Two gripper fingers slide on this rail, across the front of a servo. Datum is the servo's axis, z = 0 on its front face, x toward its foot and y along the slide.

Fixed round it: pockets for M2 nuts at y = ±13.5 and x = 6.5, 14.5, 22.5 and 30.5; a panel 3 mm high over x = 5 to 32, y = ±10.3; a 22 mm horn with its face at z = 4.5. On the horn turns a 24 mm disc up to z = 7.5. Two links above it sweep to x = ±14.5 and reach z = 9.75.

Each finger is 20.5 mm long in y, and its inner face travels from 0.5 to 18.2 mm off the axis. Its floor runs at z = 10.02. Its hooks are 34.8 mm apart, with grooves 2.24 mm high and 39 mm across. It closes with up to 28 N, or 138 N if the motor's torque limit fails, applied 22 mm above the rail. 2,000 a year.

The disc and links need a trench, and the fingers need two edges outside it. A hat section gives both. Its channel is 30 mm wide, 0.5 mm clear of the links on each side, and its floor stops 0.3 mm below the disc.

The edges are 2 mm thick and 38.6 mm apart over all, with their tops at z = 9.9. The fingers then run with 0.12 mm above and below. Closing tilts a finger: 28 x 22 / 20.5 = 30 N at each end, shared by two edges. Each stands out 2.3 mm, and bends at about 6 MPa if 5 mm of its length carries the load, or 30 MPa if the torque limit fails.

At 74 mm long, the rail supports all but 1.7 mm of a finger at full opening. Two ears reach along the panel to the rearmost nuts, so that four screws hold the rail 24 mm apart.

It is moulded in PC, with a slide for the gap between the ears and the edge above them.

The part in CadQuery (millimetres):

```python
"""Gripper rail. A hat section across the servo's front face, on which z = 0 lies."""

import math
import cadquery as cq

GRID = 8  # pitch of the servo's nut pockets
M2_HOLE = 2.2
DRAFT = 0.6
SLOPE = math.tan(math.radians(DRAFT))
SIDES = (-1, 1)
FLANGE_ROW = 13.5
FLANGE_HOLES = [6.5 + GRID * k for k in range(4)]
PANEL_HALF = 10.3
PANEL_H = 3
PANEL_PLAY = 0.3
HORN_PLAY = 0.5
HORN_D = 22
POCKET_R = 0.7
RAIL_HALF, RAIL_BACK, RAIL_T, RAIL_CHANNEL, RAIL_EDGE, RAIL_TOP = 37, 2.2, 2, 15, 19.3, 9.9
EAR_TOP, EAR_OUT, EAR_KNEE, EAR_END, EAR_CHAMFER = 34.5, 16.7, 28, 3, 2.3
EAR_POCKET, EAR_POCKET_AT = (5.6, 3.2), 12.1


def mirrored(points):
    """An outline from its half on +x, which runs upward."""
    return points + [(-x, y) for x, y in points[::-1]]


def polygon(points, plane="XY"):
    return cq.Workplane(plane).polyline(points).close()


RAIL_SCREWS = [(x, s * FLANGE_ROW) for x in (FLANGE_HOLES[3], FLANGE_HOLES[0]) for s in SIDES]
RAIL_WALL, RAIL_FLOOR = RAIL_CHANNEL + RAIL_T, RAIL_BACK + RAIL_T
RAIL_LEAN = (RAIL_TOP - RAIL_BACK) * SLOPE


def rail_channel():
    """Half the inside of the rail's section."""
    return [(RAIL_CHANNEL, RAIL_FLOOR), (RAIL_CHANNEL + RAIL_LEAN, RAIL_TOP)]


def ear_face(x):
    """The ears thin toward their tips."""
    return RAIL_BACK - (x - RAIL_WALL + RAIL_LEAN) * SLOPE


under = RAIL_TOP - RAIL_T
section = [(RAIL_WALL - RAIL_LEAN, RAIL_BACK), (RAIL_WALL, under), (RAIL_EDGE, under), (RAIL_EDGE, RAIL_TOP), *rail_channel()[::-1]]
start, root = FLANGE_HOLES[0] - EAR_END, RAIL_WALL - RAIL_T
ear = [(start, PANEL_HALF), (EAR_TOP - EAR_CHAMFER, PANEL_HALF), (EAR_TOP, PANEL_HALF + EAR_CHAMFER), (EAR_TOP, EAR_OUT), (EAR_KNEE, EAR_OUT),
       (root, EAR_OUT + EAR_KNEE - root), (root, EAR_OUT), (start, EAR_OUT)]

rail = polygon(mirrored(section), "XZ").extrude(RAIL_HALF, both=True)
ends = [(RAIL_HALF - RAIL_LEAN, RAIL_BACK), (RAIL_HALF, under), (RAIL_HALF, RAIL_TOP)]
rail = rail.intersect(polygon(mirrored(ends), "YZ").extrude(RAIL_EDGE, both=True))
for s in SIDES:
    rail = rail.union(polygon([(x, s * y) for x, y in ear]).extrude(RAIL_BACK))
thinning = [(RAIL_WALL - RAIL_LEAN, RAIL_BACK), (EAR_TOP, ear_face(EAR_TOP)), (EAR_TOP, RAIL_BACK)]
rail = rail.cut(polygon(thinning, "XZ").extrude(RAIL_HALF, both=True))

# cored out under the floor
pocket = (
    cq.Workplane("XY")
    .placeSketch(cq.Sketch().rect(*EAR_POCKET).vertices().fillet(POCKET_R))
    .extrude(RAIL_BACK, taper=1)
)
for s in SIDES:
    rail = rail.cut(pocket.translate((EAR_POCKET_AT, s * (PANEL_HALF + EAR_OUT + PANEL_PLAY) / 2, 0)))

rail = rail.cut(cq.Workplane("XY").circle(HORN_D / 2 + HORN_PLAY).extrude(RAIL_FLOOR, taper=DRAFT))
rail = rail.cut(cq.Workplane("XY").pushPoints(RAIL_SCREWS).circle(M2_HOLE / 2 + 0.05).extrude(RAIL_FLOOR, taper=DRAFT))
for length, height in ((RAIL_CHANNEL, RAIL_FLOOR), (EAR_TOP + 1, PANEL_H + PANEL_PLAY)):  # clears the servo's front panel
    rail = rail.cut(
        cq.Workplane("XY")
        .rect(length, 2 * (PANEL_HALF + PANEL_PLAY), centered=(False, True))
        .extrude(height, taper=DRAFT)
    )

result = rail
```
